Cables reach a moving robot carriage through a cable chain. The chain's first bracket has to stand just outside the carriage plate, level with its underside, and needs something to stand on.

Datum: x from the carriage plate's edge outward, y from the chain's middle, z from the plate's underside.
- Carriage plate: 15 mm aluminium, with M5 threads at x = -42 and -15, y = ±46. A cable slot 68 mm wide runs 61 mm in from its edge.
- Chain bracket: 76 mm wide, floor at z = 0, from x = 4 outward; two M4 screws from above at x = 10 and 22, y = 0.
- The first moving link turns about a pin at x = 48, z = 17.5, and must stay free.
- The chain hangs out freely: allow 20 N and 6 N m.
- 300 a year.

The bracket's floor is level with the carriage plate's underside, so a flat plate screwed on from below meets both without a bend. I cut it as a T from 4 mm S235. The head, 112 mm wide, bridges the cable slot and takes the four M5 screws. The tongue, 68 mm wide, reaches 34 mm past the edge under the bracket and stops 14 mm short of the first pin, so the links swing freely.

The tongue is weakest where it leaves the carriage plate. There 6 N m on 68 x 4 mm gives about 33 N/mm2, far below yield.

Four millimetres also holds a full M4 thread, so the two chain screws go straight into the plate with no nuts underneath. The laser cuts the outline and the holes, the two threads are tapped, and the part is painted. The inner corners are rounded at 3 mm so that no crack starts there.

CAD program (build123d, mm):

```python
"""Chain plate, drawn where it sits on the robot: the brief's datum lies at x = 137, y = 162, z = 410, with the axes the same way."""

import functools
import math
from build123d import *

RIGHT = (1, 0, 0)
LEFT = (-1, 0, 0)
BACK = (0, 1, 0)
FRONT = (0, -1, 0)
UP = (0, 0, 1)
CUT = Mode.SUBTRACT
CROSS_RANGE = (-320, 130)
PITCH = {3: 0.5, 4: 0.7, 5: 0.8, 6: 1, 8: 1.25, 10: 1.5, 12: 1.75}
CLEAR = {3: 3.4, 4: 4.5, 5: 5.5, 6: 6.6, 8: 9, 10: 11, 12: 14}
COUNTERBORE = {4: 8, 5: 10, 6: 11, 8: 15}
HG20 = dict(series="HG", block="HA", size=20, high=17.5, screw=5, sink=(9.5, 8.5), total=30, wide=44, long=92, holes=(50, 32), deep=6, kg_m=2.21, grams=390)
EG20 = dict(series="EG", block="CA", size=20, high=15.5, screw=5, sink=(9.5, 8.5), total=28, wide=42, long=69, holes=(32, 32), deep=7, kg_m=2.08, grams=240)
EG15 = dict(series="EG", block="CA", size=15, high=12.5, screw=4, sink=(7.5, 5.3), total=24, wide=34, long=57, holes=(26, 26), deep=6, kg_m=1.25, grams=150)
PEDESTAL_TOP = 286
BEAM_H = 90
BEAM_TOP = PEDESTAL_TOP + BEAM_H
RAIL_BAR_T = 8
RAIL_BAR_SKIM = 1
SHOULDER_H = 3
SEAT_Z = BEAM_TOP + RAIL_BAR_T - RAIL_BAR_SKIM - SHOULDER_H
TRAY_Z = 256
PLATE_X = (-180, 137)
PLATE_UNDER = SEAT_Z + HG20["total"]
HOOD_X = (-143, 139)
CABLE_GATE_Y, CHAIN_Y, CHAIN_MOUNT_T = (128, 196), 162, 4
CROSS_X = (-165, -95)
CROSS_CHAIN_X = -200
CROSS_TRAY_Z = 444
SADDLE_X = (CROSS_X[1] + EG15["total"], CROSS_X[1] + EG15["total"] + 20)
SHELF_Z = 680
SHELF_Y = (-478, -285)
ARM_W = 40
ARM_LEFT = SADDLE_X[1] + EG20["total"]
ARM_RIGHT = ARM_LEFT + ARM_W
LIFT_CHAIN_Y = -310
BOX_T = 2
CHAINS = {"traverse": (50, 76, 35, 18), "cross": (40, 52, 30, 18), "lift": (32, 36, 22, 30)}
CHAIN_BAR = 2
CHAIN_TAIL = 44
CHAIN_SCREW_XS = (26, 38)
CABLE_CLAMP_FOOT = 1
PLANES = {"x": (Plane.YZ, 1, RIGHT), "y": (Plane.XZ, -1, BACK), "z": (Plane.XY, 1, UP)}


def round_corner(before, corner, after):
    """A sharp corner's point, or the three points of its arc."""
    at, r = Vector(*corner[:2]), corner[2] if len(corner) > 2 else 0
    if not r:
        return [at]
    a, b = ((Vector(*q[:2]) - at).normalized() for q in (before, after))
    half = math.radians(a.get_angle(b)) / 2
    return [at + a * (r / math.tan(half)), at + (a + b).normalized() * (r / math.sin(half) - r), at + b * (r / math.tan(half))]


def prism(axis, corners, a, b, mode=Mode.ADD, draft=0):
    """An outline of corners (u, v) or (u, v, radius), extruded along the axis from a to b."""
    plane, sign, way = PLANES[axis]
    with BuildSketch(plane.offset(sign * min(a, b))) as sketch:
        with BuildLine():
            arcs = [round_corner(*three) for three in zip(corners[-1:] + corners, corners, corners[1:] + corners[:1])]
            for arc, following in zip(arcs, arcs[1:] + arcs[:1]):
                if len(arc) == 3:
                    ThreePointArc(*arc)
                if (arc[-1] - following[0]).length > 1e-6:
                    Line(arc[-1], following[0])
        make_face()
    return extrude(sketch.sketch, abs(b - a), dir=way, taper=draft, mode=mode)


def turned(profile, mode=Mode.ADD):
    """A profile of (radius, z), revolved about z."""
    with BuildSketch(Plane.XZ) as sketch:
        Polygon(*profile, align=None)
    revolve(sketch.sketch, Axis.Z, mode=mode)


def hole(points, out, d, depth, blind=False, tap=0, ream=False, sink=None, cone=0):
    """Holes into the face that looks toward out. tap: the pitch; sink: a counterbore (d, depth); cone: a countersink's d."""
    core, end = d - tap - 0.2 * ream * blind, depth + (3 * tap + 2 * ream) * blind
    mouth = [(sink[0] / 2, 0), (sink[0] / 2, -sink[1]), (d / 2, -sink[1])] if sink else [(max(cone, d) / 2, 0), (d / 2, (d - cone) / 2)][: 1 + bool(cone)]
    floor = [(core / 2, -depth), (core / 2, -end)] if (tap or ream) and blind else []
    point = core / 2 * math.tan(math.radians(20)) * blind
    with BuildPart(mode=Mode.PRIVATE) as cutter:
        turned([(0, 0), *mouth, (d / 2, -depth), *floor, (0, -end - point)])
    add([place * cutter.part for place in spots(points, out)], mode=CUT)


def tapped(points, out, size, depth, blind=False, pitch=0):
    hole(points, out, size, depth, blind, tap=pitch or PITCH[size])


def cleared(points, out, size, depth, sunk=0):
    hole(points, out, CLEAR[size], depth, sink=(COUNTERBORE[size], sunk) if sunk else None)


def spots(points, out=UP):
    return [Location(Plane(p, z_dir=out)) for p in points]


def frame(at, x, z):
    return Location(Plane(at, x, z))


def placed(places, points):
    return [tuple((place * Pos(p)).position) for place in places for p in points]


PIECES = {}
STEEL = "mild steel S235"
PAINT = "#dcdcdc paint"


def listed(shape, name, **entry):
    shape.label = name
    PIECES[name] = entry
    return shape


def made(name, material, finish, **more):
    def wrap(make):
        return functools.cache(functools.wraps(make)(lambda: listed(make(), name, folder=make.__name__[5:], material=material, finish=finish, **more)))

    return wrap


CHAIN_STARTS = {
    "traverse": frame((HOOD_X[1] + CHAIN_TAIL + 2, CHAIN_Y, PLATE_UNDER + CHAINS["traverse"][2] / 2), RIGHT, UP),
    "cross": frame((CROSS_CHAIN_X, SHELF_Y[0] - 12, SHELF_Z + CHAINS["cross"][2] / 2), FRONT, UP),
    "lift": frame((-134, LIFT_CHAIN_Y, 750), UP, LEFT),
}
CHAIN_DROPS = {
    "traverse": PLATE_UNDER - TRAY_Z - BOX_T,
    "cross": SHELF_Z - CROSS_TRAY_Z,
    "lift": ARM_RIGHT - CHAINS["lift"][2] / 2 - CHAIN_STARTS["lift"].position.X,
}
CHAIN_REACH = {"traverse": 566, "cross": -46, "lift": 690}  # how far along the start's x the far pin lies at home
SAG_R, SAG_ANGLE, SAG_RUN = 150, 22, 185


def chain_pins(axis, travel=0):
    """The pins (x, z) of a chain at that travel of its axis: a straight, the crosswise chain's sag, the bend, and a straight back."""
    pitch, _, _, links = CHAINS[axis]
    reach = CHAIN_REACH[axis] + (-travel if axis == "traverse" else travel)
    share = min(1, max(0, 1 - travel / CROSS_RANGE[0])) * (axis == "cross")
    sag, slope = math.radians(SAG_ANGLE) * math.sqrt(share), SAG_RUN * share
    r = (CHAIN_DROPS[axis] - SAG_R * (1 - math.cos(sag)) - slope * math.sin(sag)) / (1 + math.cos(sag))

    def point(s, run):
        first, down = min(max(s - run, 0) / SAG_R, sag), min(max(s - run - SAG_R * sag, 0), slope)
        rest = max(s - run - SAG_R * sag - slope, 0)
        second = min(rest / r, math.pi - sag)
        x = min(s, run) + SAG_R * math.sin(first) + down * math.cos(sag) + r * (math.sin(sag + second) - math.sin(sag)) - (rest - r * second)
        return x, -SAG_R * (1 - math.cos(first)) - down * math.sin(sag) - r * (math.cos(sag) - math.cos(sag + second))

    def walk(run):
        pins, s = [(0, 0)], 0
        for _ in range(links):
            step = pitch
            for _ in range(5):
                step *= pitch / math.dist(point(s + step, run), pins[-1])
            s += step
            pins.append(point(s, run))
        return pins

    run = max(reach, 0)
    for _ in range(12):
        run += (reach - walk(run)[-1][0]) / 2
    return walk(run)


def chain_headings(axis, travel=0):
    pins = chain_pins(axis, travel)
    return [math.degrees(math.atan2(abs(b[1] - a[1]), b[0] - a[0])) for a, b in zip(pins, pins[1:])]


def chain_places(axis):
    """Each link, and last the end bracket."""
    return [CHAIN_STARTS[axis] * Pos(x, 0, z) * Rot(0, heading, 0) for (x, z), heading in zip(chain_pins(axis), chain_headings(axis) + [180])]


def chain_screws(axis, end, inside=False):
    """The screws of the first or the last bracket: under its floor, or inside on the cable clamp's foot."""
    side = 1 if end or axis == "lift" else -1
    z = side * (CHAINS[axis][2] / 2 - (CHAIN_BAR + CABLE_CLAMP_FOOT) * inside)
    return placed([chain_places(axis)[-1] if end else CHAIN_STARTS[axis]], [(x if end else -x, 0, z) for x in CHAIN_SCREW_XS])


def chain_plate_screws():
    return [(x, y, PLATE_UNDER) for x in (95, 122) for y in (CABLE_GATE_Y[0] - 12, CABLE_GATE_Y[1] + 12)]


@made("Chain plate", STEEL, PAINT)
def make_chain_plate():
    (a, b), start = CABLE_GATE_Y, CHAIN_STARTS["traverse"].position.X
    with BuildPart() as p:
        prism("z", [(84, a - 22, 4), (PLATE_X[1], a - 22, 4), (PLATE_X[1], a, 3), (start - 14, a, 4), (start - 14, b, 4), (PLATE_X[1], b, 3), (PLATE_X[1], b + 22, 4), (84, b + 22, 4)], PLATE_UNDER - CHAIN_MOUNT_T, PLATE_UNDER)
        cleared(chain_plate_screws(), UP, 5, CHAIN_MOUNT_T)
        tapped(chain_screws("traverse", False), UP, 4, CHAIN_MOUNT_T)
    return p.part


result = make_chain_plate()
```
